We need a bottom cover for a 29 g toy drone. It closes the battery bay, must stay shut in a 1 m drop, and may open only with a thin blade, for service.

Datum: body axis, nose +X, heights above ground, mm.
- The shell's rim is at height 9.7, outer radius 19.2, inner 18.3. Frame lugs cross the rim at 45° and every 90°. Between them the frame's plate, underside at 9.7, ends at radius 17, but it runs out to 18.1 from 19° to 45° on each side of the nose, and from 135° to 225° across the tail.
- The frame offers four ledges, facing inward at 14.75 along each of those lines and 3 to its side, away from nose and tail, with tops at 11.85.
- The battery is 25 x 20, centred at X 0.5, underside at 5.95. Its protection board, 17 wide, reaches 2 further toward the tail, underside at 7.65. A foam pad 2 thick goes beneath the battery and should be squeezed by about a quarter.
- Lamps on the board above shine down beside the ledges.
- A thumb needs a hold at the tail.

Keep at least 3 off the ground. Yearly need: 200,000.

A dish in injection-moulded ABS, about 1 mm thick, snaps on without screws.

Four hooks rise from the floor, 1 mm thick and some 7 mm long to the barb. Each barb laps its ledge by 0.5 mm, so fitting strains the hook by about 1.5 x 1 x 0.5/7² = 1.5 %, which ABS takes for occasional opening. The barbs are square underneath, so a drop cannot cam them off.

Just outside each hook is a slot. A blade of the mould reaches through it to form the barb, and later a service blade goes in to press the hook back. Narrower slots beside them let the lamps show.

The floor is flat at 4.45 mm, which leaves 1.5 mm for the 2 mm pad. Outside, the lowest point is 3.2 mm off the ground.

Lips between the frame's lugs centre the rim with 0.2 mm play. The thumb notch at the tail starts with a 30° ramp, to stay clear of the battery's end.

CAD program (CadQuery, mm):

```python
"""Belly."""

import math
import cadquery as cq

ARM_ANGLES = (0, 90, 180, 270)
WALL = 1
SHUT_OFF = 3
SEAM_Z = 9.7
WAIST_Z, BODY_R, SIDE_R = 13.8, 19.6, 22
ROOM_R = 18.3  # inside, at the seam
BELLY_Z, BELLY_R, BILGE_R, BILGE_ANGLE = 3.2, 160, 7, 4.6
FLOOR_Z = 4.45  # flat for the cell's pad
NOTCH_X, NOTCH_W, NOTCH_Z = -9.8, 12.6, 6.3  # thumb notch at the rear
NOTCH_SLOPE = 30  # its front is a ramp, clear of the cell's end
NAIL_NOTCH = (7, 0.9)  # in the rim at the tail, to lift the belly while its hooks are pressed in
SCALLOP_D = 2.2  # in the rim, under each hinge
SLOT_OFFSET = 3  # the slots lie beside each arm's line, away from nose and tail
LAMP_SLOT_R, LAMP_SLOT = 13.1, (2.3, 0.9)
HOOK_SLOT = (1.2, 2.8)  # it lies just outside its hook, which passes the cell
MARK_R, MARK_SIZE, MARK_DEPTH = 14.5, 1.7, 0.3
HOOK_R, HOOK_T, HOOK_W, HOOK_BARB, HOOK_Z, HOOK_NOSE = 14.65, 1, 2, 0.6, 12, 1.7  # the barbs are square underneath; a blade through the slot frees each
BARB_LAND = 0.5
RIM_LIP_T, RIM_LIP_H, RIM_PLAY = 0.9, 0.8, 0.2
RIM_LIPS = ((-17, 17), (58, 122), (238, 302))  # from and to, anticlockwise from the nose
RIM_R = BODY_R - SIDE_R + math.sqrt(SIDE_R ** 2 - (WAIST_Z - SEAM_Z) ** 2)


def polar(r, angle, centre=(0, 0)):
    return centre[0] + r * math.cos(math.radians(angle)), centre[1] + r * math.sin(math.radians(angle))


def block(x0, x1, y0, y1, z0, z1, taper=0):
    """A block between six faces; with taper, its sides lean in from z0."""
    return (
        cq.Workplane("XY", origin=((x0 + x1) / 2, (y0 + y1) / 2, z0))
        .rect(abs(x1 - x0), abs(y1 - y0))
        .extrude(z1 - z0, taper=taper)
    )


SLOT_LINES = [
    cq.Location((0, 0, 0), (0, 0, 1), 45 + angle) * cq.Location((0, side * SLOT_OFFSET, 0))
    for angle, side in zip(ARM_ANGLES, (1, -1, 1, -1))
]


def belly_dish(wall=0):
    """The belly's skin, or what lies a wall inside it."""
    bottom = (0, BELLY_Z + BELLY_R)
    bilge = polar(BELLY_R - BILGE_R, BILGE_ANGLE - 90, bottom)
    rim = -math.degrees(math.asin((bilge[1] - SEAM_Z) / (BILGE_R - wall)))
    return (
        cq.Workplane("XZ")
        .moveTo(0, BELLY_Z + wall)
        .threePointArc(
            polar(BELLY_R - wall, BILGE_ANGLE / 2 - 90, bottom),
            polar(BELLY_R - wall, BILGE_ANGLE - 90, bottom),
        )
        .threePointArc(
            polar(BILGE_R - wall, (BILGE_ANGLE - 90 + rim) / 2, bilge),
            polar(BILGE_R - wall, rim, bilge),
        )
        .lineTo(0, SEAM_Z)
        .close()
        .revolve(360, (0, 0, 0), (0, 1, 0))
    )


def thumb_notch(wall=0):
    """The notch, or what lies within a wall of it."""
    slope, low, top = math.radians(NOTCH_SLOPE), BELLY_Z - 1, NOTCH_Z + wall
    ramp = lambda z: (NOTCH_X + wall / math.sin(slope) - (z - BELLY_Z - NOTCH_X ** 2 / (2 * BELLY_R)) / math.tan(slope), z)
    return (
        cq.Workplane("XZ")
        .polyline([(-BODY_R - 1, low), ramp(low), ramp(top), (-BODY_R - 1, top)])
        .close()
        .extrude(NOTCH_W, both=True)
        .edges(cq.selectors.NearestToPointSelector((ramp(top)[0], 0, top)))
        .fillet(1 + wall)
        .intersect(block(-BODY_R - 1, 0, -NOTCH_W / 2 - wall - 0.2, NOTCH_W / 2 + wall + 0.2, BELLY_Z, top + 1, SHUT_OFF))
    )


def belly_room():
    return (
        belly_dish(WALL)
        .cut(cq.Workplane("XY").circle(BODY_R).extrude(FLOOR_Z))
        .cut(thumb_notch(WALL))
    )


def rim_notches():
    notches = (
        cq.Workplane("XY", origin=(-BODY_R, 0, SEAM_Z))
        .box(3, NAIL_NOTCH[0], 2 * NAIL_NOTCH[1], centered=(False, True, True))
        .edges("|X")
        .fillet(0.6)
    )
    scallop = (
        cq.Workplane("YZ", origin=(RIM_R - WALL / 2, 0, SEAM_Z + 0.2))
        .circle(SCALLOP_D / 2)
        .extrude(WALL, both=True)
    )
    for angle in ARM_ANGLES:
        notches = notches.union(scallop.rotate((0, 0, 0), (0, 0, 1), 45 + angle))
    return notches


def hook_room(top):
    """The width of a hook and of the slot beside it, through which its barb is moulded."""
    outline = cq.Sketch().rect(3 * HOOK_SLOT[0], HOOK_SLOT[1]).vertices().fillet(0.6)
    return (
        cq.Workplane("XY", origin=(HOOK_R - HOOK_SLOT[0] / 2, 0, BELLY_Z))
        .placeSketch(outline)
        .extrude(top - BELLY_Z, taper=SHUT_OFF)
    )


def hook_slot(top):
    return hook_room(top).intersect(block(HOOK_R, BODY_R, -HOOK_W, HOOK_W, BELLY_Z, top))


def belly_hook():
    back, tip, root, top = HOOK_R - HOOK_T, HOOK_R + HOOK_BARB, FLOOR_Z, HOOK_Z + HOOK_NOSE
    return (
        cq.Workplane("XZ")
        .polyline([(back - 0.1, root), (HOOK_R, root), (HOOK_R, HOOK_Z), (tip, HOOK_Z), (tip, HOOK_Z + BARB_LAND), (HOOK_R - 0.3, top), (back, top)])
        .close()
        .extrude(HOOK_W, both=True)
        .intersect(hook_room(top))
    )


lip = ROOM_R - RIM_PLAY
belly = belly_dish().cut(belly_room())
for start, end in RIM_LIPS:  # stepped lip, between the frame's lugs
    belly = belly.union(
        cq.Workplane("XZ")
        .polyline([(lip - RIM_LIP_T, SEAM_Z - 2.8), (lip, SEAM_Z - 1.2), (lip + 0.3, SEAM_Z), (lip, SEAM_Z), (lip, SEAM_Z + RIM_LIP_H - 0.3),
                   (lip - 0.3, SEAM_Z + RIM_LIP_H), (lip - RIM_LIP_T + 0.06, SEAM_Z + RIM_LIP_H)])
        .close()
        .revolve(end - start, (0, 0, 0), (0, 1, 0))
        .rotate((0, 0, 0), (0, 0, 1), start)
    )
belly = belly.cut(thumb_notch()).cut(rim_notches())

hook, slot = belly_hook().val(), hook_slot(SEAM_Z).val()
lamp_slot = (
    cq.Workplane("XY", origin=(LAMP_SLOT_R, 0, BELLY_Z))
    .slot2D(*LAMP_SLOT, 90)
    .extrude(NOTCH_Z - BELLY_Z)
    .val()
)
for line in SLOT_LINES:
    belly = (
        belly.union(cq.Workplane(obj=hook.moved(line)))
        .cut(cq.Workplane(obj=slot.moved(line)))
        .cut(cq.Workplane(obj=lamp_slot.moved(line)))
    )

mark = (
    cq.Workplane("XY", origin=(MARK_R, 0, BELLY_Z))
    .polyline([(-MARK_SIZE / 3, -MARK_SIZE / 2), (MARK_SIZE / 3, 0), (-MARK_SIZE / 3, MARK_SIZE / 2)])
    .close()
    .extrude(NOTCH_Z - BELLY_Z)
    .cut(belly_dish(MARK_DEPTH))
)
for angle in ARM_ANGLES:
    belly = belly.cut(mark.rotate((0, 0, 0), (0, 0, 1), 45 + angle))

result = belly
```
